- Holds a boat's motor down in its saddle and carries the thermostat that must feel the motor's heat.
- Datum: the motor's axis and front face; distances run back from the face.
- Motor can: 35.8 mm diameter. Its vents end at 20 mm and its end cap begins at 43 mm.
- The saddle holds the lower half. Its top faces lie 0.5 mm below the axis, are 50 mm across and end at 40 mm. They have M3 threads 21.5 mm each side of the axis, at 30 mm.
- Thermostat: a flat cap 17 mm across, with two M3 × 5 screws 24 mm apart across the motor, centred at 30 mm.
- Peak motor torque 0.07 N m; the can may reach 60 °C.
- Fitted and removed from above through a hatch, with a straight driver.
- Closed, damp hull. 20 a year.

Heat decides the material: the thermostat sits on this piece and has to follow the can, so I use aluminium. It is sawn from flat bar, and the half-round seat is milled to the can's 35.8 mm.

It is 20 mm long and covers the can from 20 to 40 mm behind the face. That leaves the vents open and stays off the end cap. The underside stops 0.5 mm above the axis. With the saddle's 0.5 mm below, a 1 mm slit remains, so the screws press on the can and not on the saddle. Holding 0.07 N m takes only 4 N at the can's skin.

The lugs are 50 mm wide and end 14 mm up. Above them the block narrows to 36 mm, which gives the screw heads room and a straight way for the driver. The flat top, 22.5 mm over the axis, seats the thermostat. Its M3 holes are 6.5 mm deep and stop short of the can.

CAD program (FreeCAD, mm):

```python
"""Motor clamp. Its two screws draw it down on the can, a slit's width over the saddle. It carries the thermal cut-out. y is up from the motor's axis; z = 0 is the motor's front face, and the can lies toward -z."""

import FreeCAD as App
import Part
from FreeCAD import Vector

SIDES = (-1, 1)  # of the motor's axis
CLEAR = {3: 3.4, 4: 4.5, 5: 5.5}  # clearance holes, ISO 273

COLLAR_SLIT = 1
MOTOR_D = 35.8
SADDLE_W = 50
SADDLE_L = 40
CLAMP_L, CLAMP_H, CLAMP_LUG, CLAMP_TOP_W, CLAMP_SCREW_X = 20, 22.5, 14, 36, 21.5  # heights from the motor's axis
CUTOUT_PITCH = 24
CUTOUT_HOLE_DEPTH = 6.5
SPLIT = COLLAR_SLIT / 2
CLAMP_Z = CLAMP_L / 2 - SADDLE_L
CLAMP_SCREWS, CUTOUT_SCREWS = ([(s * x, CLAMP_Z) for s in SIDES] for x in (CLAMP_SCREW_X, CUTOUT_PITCH / 2))

lugs = Part.makeBox(SADDLE_W, CLAMP_LUG - SPLIT, CLAMP_L, Vector(-SADDLE_W / 2, SPLIT, -SADDLE_L))
top = Part.makeBox(CLAMP_TOP_W, CLAMP_H - SPLIT, CLAMP_L, Vector(-CLAMP_TOP_W / 2, SPLIT, -SADDLE_L))
clamp = lugs.fuse(top).removeSplitter()
clamp = clamp.cut(Part.makeCylinder(MOTOR_D / 2, CLAMP_L, Vector(0, 0, -SADDLE_L)))

down = Vector(0, -1, 0)
for x, z in CLAMP_SCREWS:
    clamp = clamp.cut(Part.makeCylinder(CLEAR[3] / 2, CLAMP_LUG, Vector(x, CLAMP_LUG, z), down))
for x, z in CUTOUT_SCREWS:  # M3
    clamp = clamp.cut(Part.makeCylinder(3 / 2, CUTOUT_HOLE_DEPTH, Vector(x, CLAMP_H, z), down))

result = clamp
Part.show(result)
```
